We need a guide for the sliding rail on top of a forearm splint; it should also stiffen the splint where it is narrow. 500 a year.

Measure lengths from the wrist hinge toward the elbow, heights from the splint's top. The splint is a 2.5 mm plastic shell. Its top is flat for 4 to 5 mm each side of the centreline, then curves down at 29.5 mm radius into faces sloping 30 degrees. Between 68 and 108 mm it narrows to a neck 30 to 34 mm wide.

The rail is 12 mm wide and 4 mm thick, lies on the shell and slides lengthwise. Its tail comes back as far as 117 mm. The block on its front end comes back to 41 mm. A thumb knob at 64 mm clamps the rail; its 12.5 mm head starts 6 mm above the rail and must stay easy to grip.

The piece takes sideways knocks, not the clamping force. It's worn indoors, next to sleeves.

The rail needs a wall on each side and the neck needs depth, so two ribs along the rail do both jobs. I join them behind the rail's tail, which makes one piece and fixes the channel's width at that end. From there the ribs run free for 76 mm, and 1 N moves a front end by about 1 mm, so they are held against a 12.4 mm wide bar in the channel while the glue sets.

The channel is 12.4 mm wide at the shell, for a 12 mm rail, and opens by 1 degree of draft. It ends at 117.3 mm, just behind the tail's last position; the front ends start at 41.3 mm, clear of the block. The ribs are 4 mm high, level with the rail's top, so the knob's head stays free above them.

The outer sides slope at 22 degrees and the top edges along the ribs and round the rear are rounded by 1.8 mm, so that sleeves slide over them. The front ends lean back at 22 degrees too, and their top and side edges are rounded by 1.5 mm: upright and sharp, at 4 to 5 mm high, they would catch a sleeve drawn toward the elbow when the block is further forward. The underside copies the shell's curved ridge, which gives the bond its full area. That shape repeats exactly from a mould, and at about 84 mm the tool is small. Polycarbonate takes the knocks. A flat land at the rear end takes the gate.

The part in CadQuery (millimetres):

```python
"""Spine. Two rounded ribs, joined behind the slotted rail, that guide it and stiffen the shell's neck. Moulded as one piece, separately from the shell, and bonded on.
y runs from the wrist hinge toward the elbow, z from the hinge upward; the splint's top is at z = 40."""

import math
import cadquery as cq

DRAFT = 1
END_DRAFT = 3
HEAD_Y = 37
SLOTTED_RAIL_WIDTH = 12
SLOTTED_RAIL_Y = (21, 113)
RAIL_RANGE = (-22, 4)
PAD = 5
SHELL = 2.5
FOREARM = [(-10, 31, 32.5, -19), (190, 44.5, 32.5, -60)]  # y, half width, top and bottom of the room for the forearm
FOREARM_RADII = {30: 22, 60: 18, 90: 15, 120: 15, 150: 18, 180: 22}
FOREARM_TOP = FOREARM[0][2] + PAD + SHELL
RIB, RIB_HALF, RIB_SLOPE, RIB_ROUND, END_ROUND, GATE_LAND, RIB_Y = 4, 10.5, 22, 1.8, 1.5, 1, (HEAD_Y + RAIL_RANGE[1] + 0.3, 124)


def facet(angle, reach, taper=0.0):
    """A face of a former round the y axis: its angle from the top, its distance at y = 0, and how that grows along y."""
    x, z = math.sin(math.radians(angle)), math.cos(math.radians(angle))
    return cq.Plane(origin=(x * reach, 0, z * reach), xDir=(z, 0, -x), normal=(x, -taper, z))


def forearm_facet(angle, layer):
    """A face of the forearm's former, `layer` above the skin."""
    a = math.radians(angle)
    (y0, near), (y1, far) = [(y, (top + low) / 2 * math.cos(a) + math.hypot(half * math.sin(a), (top - low) / 2 * math.cos(a))) for y, half, top, low in FOREARM]
    taper = (far - near) / (y1 - y0)
    return cq.Workplane(facet(angle, near - taper * y0, taper)).workplane(offset=layer)


def shell_ridge():
    """The outside of the forearm shell along its top, as a solid."""
    ridge = cq.Workplane("XY", origin=(0, sum(RIB_Y) / 2, FOREARM_TOP - 15)).box(80, RIB_Y[1] - RIB_Y[0] + 50, 30)
    for side in (1, -1):
        ridge = ridge.cut(forearm_facet(side * 30, PAD + SHELL).rect(400, 400).extrude(100))
    return ridge.faces(">Z").edges("not |X").fillet(FOREARM_RADII[30] + PAD + SHELL)


(front, rear), top, stop = RIB_Y, FOREARM_TOP + RIB, SLOTTED_RAIL_Y[1] + RAIL_RANGE[1] + 0.3
deep, narrow = 3 * RIB, 3 * RIB * math.tan(math.radians(DRAFT))  # the channel is drawn so far below the splint's top, where each wall stands so much further in
slope, end_slope = math.tan(math.radians(RIB_SLOPE)), math.tan(math.radians(END_DRAFT))
spread = 3 * RIB * slope  # the ribs are drawn at their foot, so much wider than at the top
half = RIB_HALF + spread

foot = (
    cq.Sketch()
    .polygon([(-half, -spread), (half, -spread), (half, rear + spread), (-half, rear + spread), (-half, -spread)])
    .vertices(">Y")
    .fillet(RIB_HALF - 1 + spread)
)
channel = (
    cq.Workplane("XY", origin=(0, -narrow, FOREARM_TOP - deep))
    .placeSketch(cq.Sketch().rect(SLOTTED_RAIL_WIDTH + 0.4 - 2 * narrow, 2 * stop).vertices().fillet(3 - narrow))
    .extrude(deep + 2 * RIB, taper=-DRAFT)
)
spine = (
    cq.Workplane("XY", origin=(0, 0, top - 3 * RIB))
    .placeSketch(foot)
    .extrude(3 * RIB, taper=RIB_SLOPE)
    .cut(channel)
)
spine = spine.edges(">Z").filter(lambda e: e.Center().y > 1).fillet(RIB_ROUND)

# Side view: the sloping front ends and the drafted rear end
low, high = FOREARM_TOP - deep, top + RIB
side_view = (
    cq.Workplane("YZ")
    .polyline([
        (front + (low - FOREARM_TOP + 1) * slope, low),
        (rear + GATE_LAND - (low - FOREARM_TOP) * end_slope, low),
        (rear + GATE_LAND - (high - FOREARM_TOP) * end_slope, high),
        (front + (high - FOREARM_TOP + 1) * slope, high),
    ])
    .close()
    .extrude(40, both=True)
)
spine = spine.intersect(side_view)
# Sleeves slide over the front ends too: all their edges but the lowest are rounded
spine = spine.faces("<Y").edges("not <Z").fillet(END_ROUND)

result = spine.cut(shell_ridge())
```
